A motor's ground shaft end has to reach the customer without rust marks or dents, its key still in place.
- Shaft end: 11 mm across, 23 mm long, ending in a 17 mm shoulder.
- Key: 4 mm wide and 18 mm long, set back 2.5 mm from the tip. It stands 7 mm from the shaft's axis.
- It goes on by a push and comes off by hand, without tools, yet stays on through transport.
- It should be seen at once, so that nobody mounts the motor with it on.
- It must not scratch the ground surface.
- 20,000 a year, thrown away or kept by the user.

It must grip, give way and cost next to nothing: an injection moulding in LDPE, coloured yellow. LDPE stretches easily and is too soft to mark steel.

At its closed end the bore is 0.17 mm a side smaller than the shaft, about 3%. From there it widens by 0.6° to the mouth, so the cap starts loosely and tightens as it is pushed home. The same slope lets the core out.

A slot inside takes the key, under a ridge on the outside that keeps more than 1 mm of plastic over it. The cap is 25 mm long with a 1.4 mm end, which leaves room beyond the shaft's tip while the mouth stays clear of the shoulder.

The outside is 14.4 mm across, for finger and thumb to pinch and pull; rocking the loose mouth helps. The 17 mm rim is a hold for pushing the cap on, not for pulling: it sits close to a shoulder just as wide, so no finger gets behind it. The shallow flutes run lengthways and don't help the pull either.

The cap alone doesn't keep rust away. Its mouth stands about 0.09 mm a side off the shaft, and the key's slot is open there too, so damp gets in. A tighter mouth wouldn't cure that, as the key has to pass through it. So the shaft end is wiped with rust-preventive oil, key and all, up to the shoulder, before the cap goes on.

The oil makes the cap slide more easily, but it still holds: a slope of 0.6° turns only 1% of the plastic's squeeze into a push outward, and even oiled LDPE on steel has several times that in friction. The user wipes the oil off before mounting a hub, since one that clamps could slip on it.

The part in CadQuery (millimetres):

```python
"""Shaft cap. Z = 0 is the outside of its closed end, the mouth is up, and the key lies toward +Y."""

import math
import cadquery as cq

shaft_d = 11
key_w = 4
key_depth = 2.5
cap_d, cap_l, cap_t, cap_rim_d, cap_round, cap_flutes = 14.4, 25, 1.4, 17, 1.5, 31
ridge_w, ridge_top, cap_grip = 7, 8.6, 0.17  # it stretches over the shaft's oiled end


def tan(degrees):
    return math.tan(math.radians(degrees))


def revolved(points):
    """(radius, z) corners, revolved about Z."""
    return cq.Workplane("XZ").polyline(points).close().revolve(360, (0, 0, 0), (0, 1, 0))


r, tip_r, bore = cap_d / 2, cap_d / 2 - cap_l * tan(1), shaft_d / 2
cap = revolved(
    [(0, 0), (tip_r, 0), (r, cap_l - cap_t), (cap_rim_d / 2 - 0.05, cap_l - cap_t), (cap_rim_d / 2, cap_l), (0, cap_l)]
)
cap = cap.edges("<Z").fillet(cap_round)

sections = []
for z, grow in ((0.3, -0.9), (1.2, -0.35), (cap_l - 0.2, 0)):  # the ridge over the key
    section = cq.Sketch().rect(ridge_w + 2 * grow, ridge_top + grow).vertices().fillet(1.6 + grow)
    sections.append(section.moved(cq.Location((0, (ridge_top + grow) / 2, z))))
cap = cap.union(cq.Workplane("XY").placeSketch(*sections).loft(ruled=True))

flute = (
    cq.Workplane("XY")
    .moveTo(tip_r + 0.5, 0)
    .circle(0.6)
    .workplane(offset=cap_l - cap_t)
    .moveTo(r + 0.5, 0)
    .circle(0.6)
    .loft(ruled=True)
    .val()
)
flutes = cq.Workplane("XY").polarArray(0, 135, 270, cap_flutes).eachpoint(lambda loc: flute.moved(loc))
cap = cap.cut(flutes)

cap = cap.cut(
    revolved([(0, cap_t), (bore - cap_grip, cap_t), (bore - cap_grip + cap_l * tan(0.6), cap_l), (0, cap_l)])
)

sections = []
for z, grow in ((cap_t, 0.05), (cap_l, 0.35)):
    height = bore - key_depth + key_w + grow
    section = cq.Sketch().rect(key_w + 2 * grow, height)
    sections.append(section.moved(cq.Location((0, height / 2, z))))
cap = cap.cut(cq.Workplane("XY").placeSketch(*sections).loft(ruled=True))

result = cap
```
